The upper end of a pleated bellows has to hang from the underside of a flat plate. Your part is what joins them.

Take the column's axis as datum, x forward. The bellows measures 82 × 164 mm outside, from x = −36 to 46 and centred in y. Its folds are 11 mm deep, and its end fold is taped on. The plate above has M3 threads at x = 5, y = ±77. Two 25 mm rods at y = ±42, a 16 mm screw on the axis and an 8 mm switch at x = 24, y = −30 all pass through.

The bellows weighs 150 g and pushes with only a few newtons when closed. At the top of travel every millimetre of height is taken from the folds. Steam gets this far. 80 a year.

Height is scarce and the load is a few newtons, so this is a flat sheet frame, 1.5 mm thick. It is laser-cut from 304, which needs no coating in the steam, and tumbled so that no edge cuts the fabric.

The outline follows the bellows, 82 × 164 mm. Inside, one window of 55 × 134 mm lets rods, screw and switch through together; separate holes would each need to be lined up for no gain. The bellows' bore is about 60 × 142 mm, so the window stays inside it and the end fold has metal behind it all round.

Two 3.4 mm holes at y = ±77 take the M3 screws. They lie in the side lands, which are 15 mm wide, outside the bellows' bore. The screws go in before the bellows is taped on.

CAD program (CadQuery, mm):

```python
"""Bellows frame."""

import cadquery as cq

SIDES = (-1, 1)
CLEAR = {3: 3.4, 4: 4.5, 5: 5.5, 6: 6.6, 8: 9}  # ISO 273 clearance holes
SHEET = 1.5
BELLOWS_REAR = -36
BELLOWS_FRONT = 46
BELLOWS_W = 164
FRAME_SCREWS = [(5, side * 77) for side in SIDES]
TURRET_REAR, TURRET_W, CAP_FRONT = -23, 132, 30


def oblong(rear, front, width, r):
    return (
        cq.Workplane("XY", origin=((rear + front) / 2, 0, 0))
        .rect(front - rear, width)
        .extrude(SHEET)
        .edges("|Z")
        .fillet(r)
    )


def bellows_window(screws):
    """One window for the rods, the lead screw and the switch, and holes for two M3 screws."""
    holes = cq.Workplane("XY").pushPoints(screws).circle(CLEAR[3] / 2).extrude(SHEET)
    return oblong(TURRET_REAR - 1, CAP_FRONT + 1, TURRET_W + 2, 1).union(holes)


result = oblong(BELLOWS_REAR, BELLOWS_FRONT, BELLOWS_W, 1).cut(bellows_window(FRAME_SCREWS))
```
